Lower half of a screened cable plug, 200,000 a year, dry indoor racks. Datum: rear face's centre on the seam; x forward, y across, z into this half.

- Port: stop at x 42.5; nose 18.4 wide, 3.1 deep, to x 70.8, sides open beyond 64.1.
- Card, centred on the seam: 1.0 × 16.4, x 32–69.9, edge notches 1 deep at x 41.5–59.5; pushes back 55 N.
- Cable: 9.2 hexagonal ferrule, x 5.6–11.6, pulling 89 N rearward; jacket 6.5; boot neck 9.5, flange 12 at x 1.9–3.9.
- Locking screws: 3.3, at y 9.5, z 6. The upper half's, at y −9.5, z −6, has a 2.3 waist, x 18–28.6, and needs 7.5 captive travel.
- M2 × 10 closing screws, x 4.8 and 27.8: heads y −9.2, threads y 9.2.
- Upper half's side noses, to x 62.25, 2.1 high, bevelled 1.1: hold them shut. Ahead of them the upper half is 16.6 wide, to x 64.1.
- Both halves share 3.4 N m bending at x 42.5.

The nose's root decides the material. The halves bend separately there, so I thicken the lip inward from 1 mm near the tip to 2 mm at x 42.5. Together they then see about 155 MPa, and zinc yields near 220. Die casting also forms all the small seats in one shot, and nickel plating keeps the faces conductive.

Rails fill the card's notches with 0.05 mm of play and take the socket's push. A bulkhead lip stops the cable's pull, and a hexagonal seat ahead of it pinches the ferrule by 0.05 mm.

No closing screw reaches the nose, so two hooks, 0.75 mm thick, reach over the upper half's bevels with 0.15 mm of play. Each needs a slide from the side. Tongues lap the seam for screening.

A cast fork drops into the other locking screw's waist and keeps it captive without a clip. Spigots, 3 mm high and cored 1.85, take the closing screws' threads and locate the halves.

CAD program (CadQuery, mm):

```python
"""Base shell."""

import math
import cadquery as cq

outer_draft, core_draft, spigot_draft, pilot_draft, lead_draft = 1, 2, 5, 0.5, 10
body_l, body_w, body_t, edge_r = 42.5, 24.5, 18, 0.4
slope_x, taper_x, neck_w, neck_t = 33, 38.5, 19.5, 7
snout_l, snout_w, snout_t = 28.3, 18.4, 6.2
lip_t, lip_lead, corner_l, corner_w = 1, 0.3, 2.2, 1.1
window_l = 6.7
plate_w = 16.6
hook_l, hook_reach, hook_land = 1.7, 1.1, 0.3
groove_x, groove_w, groove_h = 20, 3, 1.2
roof, rear_wall, side_wall, trough_wall, slope_wall, inner_r = 1.1, 1.5, 1.7, 0.7, 1.5, 0.6
channel_w = 14.6
slot_t = 1.1
play = 0.15
close_play = 0.05
bite = 0.05  # how far the closed shells press into ferrule and card
root_t, root_run = 2, 18  # the lips thicken inward toward the snout's root
boss_l, boss_y, sleeve_z = 5.6, 6.2, 3.2
spigot_d, spigot_h, tongue_h, tongue_gap = 4, 3, 1, 0.6
snout_tongue_l, snout_tongue_w, snout_tongue_h = 11, 0.85, 0.8
fork_x, fork_t, fork_y, fork_h, fork_leg, fork_gap, fork_lead = 20, 2.6, 7, 5.4, 7.2, 2.6, 0.4
bulkhead_t, rib_x, rib_t, rib_w = 3, 10.8, 1.4, 13.4
clamp_x, pip_d = 35, 0.5
screw_xs = (4.8, 27.8)
screw_y = 9.2
head_sunk = 0.15
sink_d = 4.1
screw_d = 2
screw_pitch = 0.4
screw_hole = 2.4
head_h = 1.2
pilot_d, pilot_l = 1.85, 5.2
thumb_y = 9.5
thumb_z = 6
bore_d = 3.6
card_w, card_t, card_back = 16.4, 1, 0.9
card_x, notch_x, notch_l, notch_h, notch_r = 32, 50.5, 18, 1, 0.5
boot_d = 9.5
flange_x = 1.9
ring_x = 5.6
ring_l = 7
ring_bore = 6.8
ferrule_af = 9.2
ferrule_r = 2.2
tip_x = body_l + snout_l
window_x = tip_x - window_l
nose_x = window_x - hook_l - play
card_tip = tip_x - card_back
roof_z, lip_z = body_t / 2 - roof, snout_t / 2 - lip_t
trough_x, sleeve_x = screw_xs[0] + boss_l / 2, screw_xs[1] - boss_l / 2
room_x = body_l - slope_wall
seat_z = body_t / 2 - head_sunk - head_h + (screw_hole - screw_d) / 2


def both_sides(*points):
    """A closed outline from the points of its +y side."""
    return [(x, -y) for x, y in points] + [(x, y) for x, y in reversed(points)]


def rounded(length, width, radius):
    """A rectangle with round corners."""
    return cq.Sketch().rect(length, width).vertices().fillet(radius)


def cones(points, z, bottom_r, top_r, height):
    """An upright cone on each of the points."""
    return cq.Workplane().newObject(
        [cq.Solid.makeCone(bottom_r, top_r, height, cq.Vector(x, y, z)) for x, y in points]
    )


def make_body():
    """The solid outside of half a plug's body, with its countersinks."""
    profile = (
        cq.Workplane("XZ")
        .polyline([(0, 0), (body_l, 0), (body_l, neck_t / 2), (slope_x, body_t / 2), (0, body_t / 2)])
        .close()
        .extrude(body_w, both=True)
    )
    body = (
        cq.Workplane()
        .polyline(both_sides((-1, body_w / 2), (taper_x, body_w / 2), (body_l, neck_w / 2)))
        .close()
        .extrude(body_t / 2, taper=outer_draft)
        .intersect(profile)
    )
    body = (
        body.edges()
        .filter(lambda e: e.Center().z > neck_t / 2 + 0.5 and abs(e.Center().y) > neck_w / 2 and e.Center().x > 1)
        .fillet(edge_r)
    )
    sinks = [(x, -screw_y) for x in screw_xs]
    cone_h = (sink_d - screw_hole) / 2
    heads = cq.Workplane(origin=(0, 0, seat_z + cone_h)).pushPoints(sinks).circle(sink_d / 2).extrude(head_h)
    return body.cut(cones(sinks, seat_z, screw_hole / 2, sink_d / 2, cone_h)).cut(heads)


def make_lip():
    """The solid snout under a lip: cut corners, and a lead-in along its tip."""
    return (
        cq.Workplane()
        .polyline(both_sides((taper_x, snout_w / 2), (tip_x - corner_l, snout_w / 2), (tip_x, snout_w / 2 - corner_w)))
        .close()
        .extrude(snout_t / 2, taper=outer_draft)
        .faces(">Z")
        .edges(">X")
        .chamfer(lip_lead)
    )


def make_base_outside():
    groove = (
        cq.Workplane(origin=((groove_x + body_l) / 2, 0, body_t / 2))
        .placeSketch(rounded(body_l - groove_x, groove_w, inner_r))
        .extrude(-groove_h, taper=core_draft)
    )
    return make_body().union(make_lip()).cut(groove)


def make_room():
    # The hollow of half a body, with its bulkhead, bosses, ribs, the fork's root and the thumbscrew's sleeve left standing
    half_w = body_w / 2 - side_wall
    trough_y = body_w / 2 - trough_wall
    boss_x = screw_xs[1] + boss_l / 2
    grow = roof_z * math.tan(math.radians(core_draft))
    plan = [
        (trough_x, -half_w),
        (fork_x - fork_t / 2, -half_w),
        (fork_x - fork_t / 2, -fork_y),
        (fork_x + fork_t / 2, -fork_y),
        (fork_x + fork_t / 2, -half_w),
        (sleeve_x, -half_w),
        *both_sides(
            (sleeve_x, boss_y),
            (boss_x, boss_y),
            (boss_x, half_w),
            (clamp_x - rib_t / 2, half_w),
            (clamp_x - rib_t / 2, channel_w / 2),
            (clamp_x + rib_t / 2, channel_w / 2),
            (clamp_x + rib_t / 2, half_w),
            (taper_x - 1, half_w),
            (room_x, card_w / 2 + 2 * play),
        ),
        (sleeve_x, trough_y),
        (trough_x, trough_y),
    ]
    rib = (
        cq.Workplane(origin=(rib_x, 0, roof_z))
        .placeSketch(rounded(rib_t + 2 * grow, rib_w + 2 * grow, edge_r + grow))
        .extrude(-roof_z, taper=core_draft)
    )
    under_slope = (
        cq.Workplane("XZ")
        .polyline([
            (0, -1),
            (body_l, -1),
            (body_l, neck_t / 2 - slope_wall),
            (2 * slope_x - body_l, body_t - neck_t / 2 - slope_wall),
            (0, body_t - neck_t / 2 - slope_wall),
        ])
        .close()
        .extrude(body_w, both=True)
    )
    # the boot's flange lies behind the bulkhead
    flange_l = trough_x - bulkhead_t - rear_wall
    flange_room = (
        cq.Workplane(origin=(rear_wall + flange_l / 2, 0, 0))
        .placeSketch(rounded(flange_l, 2 * boss_y, 2 * edge_r))
        .extrude(roof_z, taper=core_draft)
    )
    room = (
        cq.Workplane()
        .placeSketch(cq.Sketch().polygon([*plan, plan[0]]).vertices().fillet(inner_r))
        .extrude(roof_z, taper=core_draft)
        .cut(rib)
        .intersect(under_slope)
        .union(flange_room)
    )
    room = room.edges().filter(lambda e: min(v.Z for v in e.Vertices()) > 1).fillet(edge_r)

    # The room under the sleeve, in two bays: beside the boss, and from there on forward
    sleeve_y = boss_y + inner_r
    bay_x = (boss_x + clamp_x - rib_t / 2) / 2
    sleeve = (
        cq.Workplane(origin=(screw_xs[1] + body_l / 2, sleeve_y + body_w / 2, sleeve_z + roof_z))
        .rect(body_l + 2 * grow, body_w + 2 * grow)
        .extrude(-roof_z, taper=core_draft)
    )
    bay = cq.Workplane(origin=(screw_xs[1], sleeve_y, 0)).box(
        bay_x - screw_xs[1], body_w / 2, sleeve_z, centered=False
    )

    def under_sleeve(e):
        c = e.Center()
        return abs(c.z - sleeve_z) < 0.01 and c.y > sleeve_y + 0.01 and abs(c.x - bay_x) > 0.01

    boss_bay = room.intersect(bay).edges().filter(under_sleeve).fillet(edge_r)
    return room.cut(sleeve).cut(bay).edges().filter(under_sleeve).fillet(edge_r).union(boss_bay)


def make_channel():
    # The hollow of half a snout, with open sides at its tip
    rise = root_t - lip_t
    under_root = (
        cq.Workplane("XZ")
        .polyline([
            (body_l - root_run, -1),
            (body_l + 2 * root_run, -1),
            (body_l + 2 * root_run, snout_t / 2 - root_t + 2 * rise),
            (body_l - root_run, snout_t / 2 - root_t - rise),
        ])
        .close()
        .extrude(body_w, both=True)
    )
    return (
        cq.Workplane()
        .polyline(both_sides((taper_x, channel_w / 2), (window_x, channel_w / 2), (window_x, body_w / 2), (tip_x + 1, body_w / 2)))
        .close()
        .extrude(lip_z, taper=core_draft)
        .intersect(under_root)
    )


def make_bore_pins():
    """The thumbscrew's rear and front bores, which widen outward."""
    grow = math.tan(math.radians(outer_draft))
    pins = cq.Workplane()
    for inner, outer, sign in ((trough_x + inner_r, 0, -1), (sleeve_x - inner_r, body_l, 1)):
        r = bore_d / 2 + grow * abs(outer - inner)
        pins = pins.add(
            cq.Workplane(origin=(0, thumb_y, thumb_z))
            .polyline([(inner, 0), (inner, bore_d / 2), (outer, r), (outer + sign, r), (outer + sign, 0)])
            .close()
            .revolve(360, (0, 0, 0), (1, 0, 0))
        )
    return pins


def make_card_pocket(card_play):
    # The card's pocket, with a rail in each of its notches
    grow = card_play + slot_t / 2 * math.tan(math.radians(lead_draft))
    rails = (
        cq.Workplane(origin=(0, 0, slot_t / 2))
        .pushPoints([(notch_x, -card_w / 2), (notch_x, card_w / 2)])
        .placeSketch(rounded(notch_l - 2 * card_play, 2 * (notch_h - card_play), notch_r - card_play))
        .extrude(-slot_t / 2, taper=lead_draft)
    )
    return (
        cq.Workplane(origin=((card_x + card_tip) / 2, 0, 0))
        .rect(card_tip - card_x + 2 * grow, card_w + 2 * grow)
        .extrude(slot_t / 2, taper=lead_draft)
        .cut(rails)
    )


def make_shell(outside, card_play):
    # What both halves have inside
    shell = outside.cut(make_room()).cut(make_channel()).cut(make_card_pocket(card_play))
    # Two pips that clamp the card
    pip_y, pip_h = (card_w + channel_w) / 4, (slot_t - card_t) / 2 + bite
    shell = shell.union(
        cones([(clamp_x, -pip_y), (clamp_x, pip_y)], card_t / 2 - bite, pip_d / 2, pip_d / 2 + pip_h, pip_h)
    )
    # The boot's opening, the lip that takes the cable's pull, and the ferrule's seat, whose flat pinches it
    for d, length in ((boot_d, flange_x), (ring_bore, ring_x)):
        shell = shell.cut(cq.Workplane("YZ").circle(d / 2).extrude(length))
    seat = (
        cq.Workplane("YZ", origin=(ring_x, 0, 0))
        .polygon(6, (ferrule_af + 2 * close_play) / math.cos(math.radians(30)))
        .extrude(ring_l)
        .intersect(cq.Workplane().box(2 * body_l, body_w, ferrule_af - 2 * bite))
        .edges("|X")
        .fillet(ferrule_r / 2)
    )
    shell = shell.cut(seat)
    # Two tongues along the seam; the other half's lie in the trough and in a rebate
    lap_y, lap_w = body_w / 2 - trough_wall, side_wall - trough_wall
    tongue_y, front_x = lap_y - play, sleeve_x + boss_l + tongue_gap
    for x0, x1 in ((trough_x + 1, sleeve_x - 1), (front_x, taper_x - 1)):
        shell = shell.union(
            cq.Workplane(origin=((x0 + x1) / 2, -tongue_y + (lap_w - play) / 2, 0))
            .rect(x1 - x0, lap_w - play)
            .extrude(-tongue_h, taper=core_draft)
        )
    rebate = (
        cq.Workplane(origin=((front_x + taper_x - 1) / 2, lap_y - (lap_w + inner_r) / 2, 0))
        .rect(taper_x - 1 - front_x + 2 * tongue_gap, lap_w + inner_r)
        .extrude(tongue_h + play, taper=core_draft)
    )
    shell = shell.cut(rebate)
    # The fork that keeps the other half's thumbscrew captive: a saddle over the waist, and a leg down its inner side
    fork = (
        cq.Workplane(origin=(fork_x, -(tongue_y + fork_y) / 2, 0))
        .placeSketch(rounded(fork_t, tongue_y - fork_y, inner_r))
        .extrude(-fork_leg, taper=core_draft)
    )
    mouth = fork_gap / 2 + fork_lead
    throat = mouth - 2 * fork_lead / math.tan(math.radians(60))
    waist = (
        cq.Workplane("YZ", origin=(fork_x, -thumb_y, 0))
        .moveTo(0, -thumb_z)
        .circle(fork_gap / 2)
        .extrude(fork_t, both=True)
        .moveTo(0, -thumb_z - fork_gap / 2)
        .rect(fork_gap, fork_gap)
        .extrude(fork_t, both=True)
        .moveTo(-fork_gap / 2, -fork_h - fork_gap / 2)
        .rect(fork_gap, fork_gap)
        .extrude(fork_t, both=True)
        .polyline([
            (-mouth, -fork_leg),
            (mouth, -fork_leg),
            (throat, -fork_leg + 2 * fork_lead),
            (-throat, -fork_leg + 2 * fork_lead),
        ])
        .close()
        .extrude(fork_t, both=True)
    )
    shell = shell.union(fork).cut(waist).cut(make_bore_pins())
    # Cored spigots on one side; sockets and screw holes on the other
    spigots = [(x, screw_y) for x in screw_xs]
    sockets = [(x, -screw_y) for x in screw_xs]
    shell = shell.union(
        cq.Workplane().pushPoints(spigots).circle(spigot_d / 2).extrude(-spigot_h, taper=spigot_draft)
    )
    shell = shell.cut(
        cq.Workplane(origin=(0, 0, -spigot_h))
        .pushPoints(spigots)
        .circle(pilot_d / 2)
        .extrude(pilot_l, taper=pilot_draft)
    )
    shell = shell.cut(cones(spigots, -spigot_h, screw_d / 2 + close_play, pilot_d / 2 - close_play, screw_pitch))
    shell = shell.cut(
        cq.Workplane().pushPoints(sockets).circle(spigot_d / 2 + play).extrude(spigot_h + play, taper=spigot_draft)
    )
    return shell.cut(cones(sockets, spigot_h, screw_hole / 2 + play, screw_hole / 2, seat_z - spigot_h))


def hook_throat():
    """The inside of a hook, as x and z from the seam to its tip. Its slope catches the top shell's nose, with play."""
    x, z = nose_x + play, hook_reach - lip_z
    return [(x, 0), (x, z), (x - (lip_z - hook_land + z), hook_land - lip_z)]


base = make_shell(make_base_outside(), close_play)

# backs the groove
backing_l = slope_x + 3 * roof - groove_x
base = base.union(
    cq.Workplane(origin=(groove_x - 2 * roof + backing_l / 2, 0, roof_z))
    .placeSketch(rounded(backing_l, groove_w + 2 * roof, roof))
    .extrude(-groove_h, taper=core_draft)
)

# tongues that lap the snout's seam
snout_tongue_y = (channel_w + snout_tongue_w) / 2
base = base.union(
    cq.Workplane()
    .pushPoints([(notch_x, -snout_tongue_y), (notch_x, snout_tongue_y)])
    .rect(snout_tongue_l, snout_tongue_w)
    .extrude(-snout_tongue_h, taper=core_draft)
)

hook_t = (snout_w - plate_w) / 2 - play
for y in ((hook_t - snout_w) / 2, (snout_w - hook_t) / 2):
    base = base.union(
        cq.Workplane("XZ", origin=(0, y, 0))
        .polyline([*hook_throat(), (hook_throat()[-1][0], -lip_z), (window_x, -lip_z), (window_x, 0)])
        .close()
        .extrude(hook_t / 2, both=True)
    )

result = base
```
